The front left leg of a toy spider has a hollow shin and a hollow thigh, both of polycarbonate. This piece joins them and shows as a red joint between.

In the shin's side view, in mm (outward, up) from the top corner of the shin's upper end:
- The shin's end runs from (0, 0) to (-2.6, -5.3). Its crown wall is cut level, from (0, 0) out to (1.5, 0). The shin falls outward, 41° from vertical.
- The thigh's end is upright, with its top corner at (-4.4, 1.4), and is 7.4 high. The thigh falls inward at 21° over its first 6 mm and at 32° beyond. It is offset 0.9 and turned 14°, away from the toy's centre line.
- Both are channels, open below, that widen from the crown to the open edge. At their ends they are about 2.7 to 5.2 wide inside. Outside, below the bevels, the shin is 5.5 to 7.6 wide and the thigh, with its raised flanks, 7.2 to 8.4. A rib crosses the thigh 6.2 from its end.

The joint is permanent and has no sharp edges. The foot brings up to 60 N mm. Indoors; 200,000 a year.

Red ABS bonds to polycarbonate with solvent cement, so the joint needs no screw or pin. The shape is a visible cap with a tongue on each side.

The tongues are cut to the inside of the two channels. The one in the shin is about 9 mm long and meets both flanks, so it locates the shin while the cement sets. The one in the thigh runs about 6 mm, up to the rib. The thigh is turned by 14°, so the piece is handed.

Inside the thigh, the tongue is widened away from the toy's centre line. It follows the thigh's outer flank, which lies about 3 from the shin's middle plane at the root and 4.4 at the tip, so it meets both flanks and locates the thigh too. A tongue that ended 2.8 from the plane, as the shin's does, would touch only the inner flank; the gap to the outer one would grow from about 0.2 at the root to 1.6 at the tip, and the thigh could swing by several degrees before the cement sets.

The cap is 6 mm wide, within 0.6 of the shin's flanks. The thigh is wider and offset, so its end stands 1.4 to 1.8 proud of the cap on the side away from the toy's centre line; that edge of the thigh must be free of flash. The cap's crown has a 3.4 mm radius and the crown's edges a 2 mm radius, so a child's hand meets a rounded top.

It is moulded with the halves pulled across the leg. The tongues thin toward both sides, so they leave the mould freely. The gate sits on the shin's tongue, where the shin hides its mark.

The model, in build123d:

```python
"""Left front knuckle.

X points outward along the leg, Y away from the toy's centre line, Z up; Y = 0 is the shin's middle plane.
The top corner of the shin's upper end, from which the brief measures, is at X -33, Z 39.3.
"""

import math
from functools import cache
from build123d import *

SIDES = {"left": 1, "right": -1}
FLARE, SHELL_WALL, CROWN_WALL = 0.12, 1.2, 1.5
TIBIA_ROWS = {"front": [(-15, 1, 1.9, 2), (0, 0.3, 1.9, 2), (5, -1.3, 1.8, 1.9), (41, -33, 1.5, 1.2)],
              "side": [(-15, -0.8, 1.6, 1.7), (0, 0.2, 1.8, 1.8), (4.5, -0.8, 1.7, 1.7), (33, -18.4, 1.5, 1.2)]}
TIBIA_EDGE = {"front": [(-33, 39.3), (-35.6, 34), (-32.6, 31), (-30.8, 30.6), (-16.9, 15), (-16.6, 9.3), (-9.5, 1.7), (-10.2, 1), (-10.1, -2.6), (-6.1, -7.4), (-2.4, -12.6)],
              "side": [(-18.9, 31.5), (-21.3, 27.2), (-20.2, 23.7), (-18.8, 23.3), (-13.3, 15.5), (-13.6, 9.8), (-10.2, 3.8), (-10.6, 0.4), (-4, -12.2)]}
WEB_DEPTH = 4.5
TENON = {"front": (-7.5, -13), "side": (-10.5, -16), "rear": (-13.5, -20.5)}
TENON_Z, RIB_T = 19.5, 1.3
FEMUR_ROWS = {"front": [(-1, 0.3, 1.6, 1.4), (6, -2.4, 1.6, 1.4), (23, -13, 1.6, 1.2)],
              "side": [(-1, 0.1, 1.6, 1.4), (8, -1.3, 1.6, 1.4), (24, -8.2, 1.5, 1.2)],
              "rear": [(-1, -0.3, 1.6, 1.4), (3, 1.4, 1.6, 1.4), (10, 0.2, 1.6, 1.4), (26, -9, 1.5, 1.2)]}
FEMUR_EDGE = {"front": [(0, -7.4), (-5, -9.6), (-7.8, -9), (-10.2, -10.4), (-15.2, -14.2), (-17.6, -14.2), (-20.8, -12.6)],
              "side": [(0, -8.5), (-5.5, -9.5), (-11, -8.8), (-16.8, -10.8), (-21, -9)],
              "rear": [(0, -8.6), (-6, -8.2), (-11, -11), (-17, -12.2), (-24.5, -9.8)]}
FEMUR_AT = {"front": (-37.4, 0.9, 40.7), "side": (-21.6, 0, 33.2)}
FEMUR_YAW = {"front": -14, "side": 0}
KNUCKLE = {"front": [(-25, 33.2), (-31.5, 38.6), (-34, 39.9), (-38, 39.7), (-44, 38), (-43, 34.4), (-37, 36.2), (-34.6, 35.7), (-28.3, 29.8)],
           "side": [(-13.6, 24.6), (-17.9, 30.2), (-19.5, 31.6), (-22, 32), (-28, 31.6), (-27.5, 27.6), (-21.6, 28.4), (-20.4, 27.4), (-17.3, 22.6)]}
KNUCKLE_CAP = {"front": [(-30.2, 37.6), (-33.5, 41.7), (-39.6, 40.6), (-39.6, 35.2), (-33, 35.2)],
               "side": [(-16, 28.8), (-18.6, 33.5), (-23.4, 33), (-23.4, 26.6), (-18.4, 26.6)]}
KNUCKLE_HALF, TONGUE_HALF, KNUCKLE_CROWN_R, KNUCKLE_EDGE_R = 3, 2.8, 3.4, 2


def xy(p):
    return (p.real, p.imag) if isinstance(p, complex) else tuple(p)


def inset(points, d):
    """An anticlockwise outline, moved in by d."""
    p = [complex(*q) for q in points]
    out = []
    for a, b, c in zip(p[-1:] + p[:-1], p, p[1:] + p[:1]):
        u, v = (b - a) / abs(b - a), (c - b) / abs(c - b)
        out.append(xy(b + 1j * d * (u + v) / (1 + (u / v).real)))
    return out


def sketch(points, on=Plane.XY):
    with BuildSketch(on) as outline:
        Polygon(*points, align=None)
    return outline.sketch


def slab(points, z0, z1, on=Plane.XY, mode=Mode.ADD):
    extrude(sketch(points, on.offset(z0)), z1 - z0, dir=on.z_dir, mode=mode)


def handed(part, side):
    return part if side == "left" else mirror(part, Plane.XZ)


SIDE_VIEW = Plane.XZ
FEMUR_WAY = Plane((0, 0, 0), x_dir=(0, 0, 1), z_dir=(-1, 0, 0))


def channel(rows, hollow=False, on=Plane.XY, depth=24):
    """The body of a leg shell, or the room in it: a crown with bevels and flaring flanks."""
    sections = []
    for place, crown, land, bevel in rows:
        corners = [(0, land), (bevel, land + bevel), (depth, land + bevel + FLARE * (depth - bevel))]
        if hollow:
            corner = bevel + SHELL_WALL / 2
            wide = land + corner - SHELL_WALL * math.sqrt(2)
            corners = [(CROWN_WALL, wide - corner + CROWN_WALL), (corner, wide), (depth + 1, wide + FLARE * (depth + 1 - corner))]
        half = [(crown - back, across) for back, across in corners]
        sections.append(sketch([*half, *((u, -w) for u, w in reversed(half))], on.offset(place)))
    with BuildPart() as body:
        loft(sections, ruled=True)
    return body.part


def across(points, width=24):
    with BuildPart() as block:
        slab(points, -width / 2, width / 2, SIDE_VIEW)
    return block.part


def crown_at(rows, place):
    a, b = next((a, b) for a, b in zip(rows, rows[1:]) if place <= b[0])
    return a[1] + (b[1] - a[1]) * (place - a[0]) / (b[0] - a[0])


def rib_outline(rows, place, thickness):
    """A drafted rib across a channel, as (height, place along it)."""
    crown, half = crown_at(rows, place), thickness / 2
    return [(crown + 1, place - half), (crown + 1, place + half), (crown - WEB_DEPTH, place + half - 0.1), (crown - WEB_DEPTH, place - half + 0.1)]


@cache
def tibia_room(kind):
    room = channel(TIBIA_ROWS[kind], True)
    return room - across(rib_outline(TIBIA_ROWS[kind], TENON_Z - RIB_T / 2, RIB_T)) if kind == "side" else room


@cache
def femur_room(kind):
    near, far = TENON[kind]
    ribs = [across([(-place, z) for z, place in rib_outline(FEMUR_ROWS[kind], -s, RIB_T)]) for s in (near + RIB_T / 2, far - RIB_T / 2)]
    return channel(FEMUR_ROWS[kind], True, FEMUR_WAY) - ribs


def tibia_zone(kind):
    edge = TIBIA_EDGE[kind]
    return across([(8, edge[0][1]), *edge, (8, edge[-1][1])])


def femur_zone(kind):
    edge = FEMUR_EDGE[kind]
    return across([(edge[0][0], 9), *edge, (edge[-1][0] + 0.5, 9)])


def tibia_wall(kind):
    """Where nothing that sits in the tibia may reach."""
    return tibia_zone(kind) - tibia_room(kind)


def femur_wall(kind):
    return femur_zone(kind) - femur_room(kind)


def femur_place(kind, side="left"):
    """The femur within its leg; the front one is turned toward straight ahead."""
    u, w, z = FEMUR_AT[kind]
    return Location((u, w * SIDES[side], z), (0, 0, FEMUR_YAW[kind] * SIDES[side]))


@cache
def make_knuckle(kind, side="left"):
    """Its two tongues are glued in femur and tibia; the rounded cap between them shows."""
    outline = KNUCKLE[kind]
    femurs = [kind] if kind == "front" else ["side", "rear"]
    with BuildPart() as cap:
        with BuildSketch(SIDE_VIEW) as side_view:
            Polygon(*KNUCKLE_CAP[kind], align=None)
            fillet(side_view.vertices().sort_by(Axis.Y)[-1], KNUCKLE_CROWN_R)
        extrude(amount=KNUCKLE_HALF, both=True)
        crown = cap.faces().filter_by(GeomType.CYLINDER)[0]
        fillet(crown.edges().filter_by(GeomType.CIRCLE), KNUCKLE_EDGE_R)
    with BuildPart() as knuckle:
        add(cap.part)
        loft([sketch(inset(outline, inward), SIDE_VIEW.offset(w)) for w, inward in ((-TONGUE_HALF, 1), (-1.6, 0), (1.6, 0), (TONGUE_HALF, 1))], ruled=True)
        if FEMUR_YAW[kind]:
            # In a turned femur the tongue reaches past the outer flank, and is cut to it below
            loft([sketch(inset(outline[3:7], inward), SIDE_VIEW.offset(-w)) for w, inward in ((1, 0.1), (5, 0.3))], ruled=True)
        add(tibia_wall(kind), mode=Mode.SUBTRACT)
        for femur in femurs:
            add(femur_place(kind) * femur_wall(femur), mode=Mode.SUBTRACT)
        if FEMUR_YAW[kind]:
            add(Pos(FEMUR_AT[kind]) * femur_zone(kind) - femur_place(kind) * femur_room(kind), mode=Mode.SUBTRACT)
    return handed(knuckle.part, side)


result = make_knuckle('front', 'left')
```
